Two toothed belts run on the outside of the robot's wrist and need a cover that keeps out dust and splashes (IP54) and survives a brush with sheet metal.

Datum: the wrist's axis, x back along the arm, y outward. The joint face is at y 104. Its outline is round at the wrist, 93 mm radius, and narrows to a rounded box about x 235, 168 mm high, whose far end is an arc of 106 mm radius about that point. M5 threads are at x −76, z 0; x 100, z ±76; and x 235, z ±69.

Inside, pulleys at x 190 and 280 are 69 mm across, shift 2 mm either way and reach y 154. The belts' other pulleys, on the wrist's axis, are 75 and 50 mm across and reach y 132 and 154. Two ribs, 166 mm long and 12 mm thick, stand to y 150 about x 60, z ±58; they run from x −22, z ±70, where they are only y 122 high, to x 142, z ±46. Nothing may touch. The cover comes off for belt changes. We make 300 a year.

A closed, curved shell that takes knocks suits a casting: A356 in sand, with 5 mm walls, and 4.5 mm behind the screw notches. Folded sheet would have seams to seal round both curves.

The top lies at y 162, so its raw inner face clears the pulleys by 3 mm. The sides lean in by 17° and draw easily from the sand. Since the inside is left as cast, it keeps about 3 mm from everything it covers.

Only the joint face and the screw seats are milled; sealant on the flat joint keeps water out. The five M5 sit in notches open to the outside, with their seats 10 mm above the joint. Short screws then do, a key has free access, and no screw hole opens into the belt room.

CAD program (CadQuery, mm):

```python
"""Belt cover."""

import math
import cadquery as cq

CLEARANCE = {3: 3.4, 4: 4.5, 5: 5.5, 6: 6.6, 8: 9, 10: 11, 12: 13.5, 16: 17.5}
COUNTERBORE = {4: 8, 5: 10, 6: 11, 8: 15, 10: 18, 12: 20, 16: 26}
WRIST_BOX_X = 235
WRIST_BOX_R = 109
WRIST_FAR = 104
FORK_HALF = 84
FORK_R = 93
BELT_COVER_TOP, BELT_COVER_WALL, BELT_COVER_SLOPE, BELT_COVER_SEAT = 162, 5, 17, 10  # its raw faces clear all that it covers by 3
BELT_COVER_SCREWS, BELT_COVER_NOTCH = [(-76, 0), (100, 76), (100, -76), (235, 69), (235, -69)], 14


def far(y, x=0, z=0):
    return cq.Plane((x, y, z), (1, 0, 0), (0, 1, 0))


def polar(r, angle, centre=(0, 0)):
    return centre[0] + r * math.cos(math.radians(angle)), centre[1] + r * math.sin(math.radians(angle))


def oval(length, width, at=(0, 0), angle=0):
    return cq.Workplane("XY").pushPoints([at]).slot2D(length, width, angle).val()


def prism(plane, wire, height, draft):
    """The outline raised from the plane, leaning in by the draft."""
    end = wire.offset2D(-height * math.tan(math.radians(draft)), "intersection")[0]
    return cq.Solid.makeLoft([wire, end.translate(cq.Vector(0, 0, height))]).moved(plane.location)


def tangent_angle(point, r, side):
    """Where a line from the point touches a circle about the origin."""
    return math.degrees(math.atan2(point[1], point[0]) + side * math.acos(r / math.hypot(*point)))


def fork_outline(inset=0):
    """The outline of the joint face: round at the wrist, and running out into the rounded box."""
    r, half, box = FORK_R + 2 - inset, FORK_HALF - inset, WRIST_BOX_R - 1 - inset
    corner = (WRIST_BOX_X + math.sqrt(box**2 - half**2), half)
    angle = tangent_angle(corner, r, 1)
    return (
        cq.Workplane("XY")
        .moveTo(*polar(r, angle))
        .threePointArc((-r, 0), polar(r, -angle))
        .lineTo(corner[0], -half)
        .threePointArc((WRIST_BOX_X + box, 0), corner)
        .close()
        .val()
    )


def cover_notches(width, floor):
    """One at each screw, open to the outside and wider toward the top."""
    ways = [180 if z == 0 else math.copysign(90, z) for _, z in BELT_COVER_SCREWS]
    return cq.Compound.makeCompound(
        [prism(far(WRIST_FAR + floor), oval(40 + width, width, polar(20, way, p), way), 70, -2) for p, way in zip(BELT_COVER_SCREWS, ways)]
    )


skin = (
    cq.Workplane(obj=prism(far(WRIST_FAR), fork_outline(2.2), BELT_COVER_TOP - WRIST_FAR, BELT_COVER_SLOPE))
    .faces(">Y")
    .edges()
    .fillet(6)
    .cut(cover_notches(BELT_COVER_NOTCH, BELT_COVER_SEAT + 1.5))
)

room = cq.Workplane(
    obj=prism(far(WRIST_FAR - 3), fork_outline(BELT_COVER_WALL + 1.5), BELT_COVER_TOP - BELT_COVER_WALL - WRIST_FAR + 3, BELT_COVER_SLOPE)
).cut(cover_notches(BELT_COVER_NOTCH + 8, -4))

cover = (
    skin.cut(room)
    .copyWorkplane(cq.Workplane(far(WRIST_FAR + BELT_COVER_SEAT + 1.5)))
    .pushPoints(BELT_COVER_SCREWS)
    .cboreHole(CLEARANCE[5], COUNTERBORE[5], 1.5)
)

result = cover
```
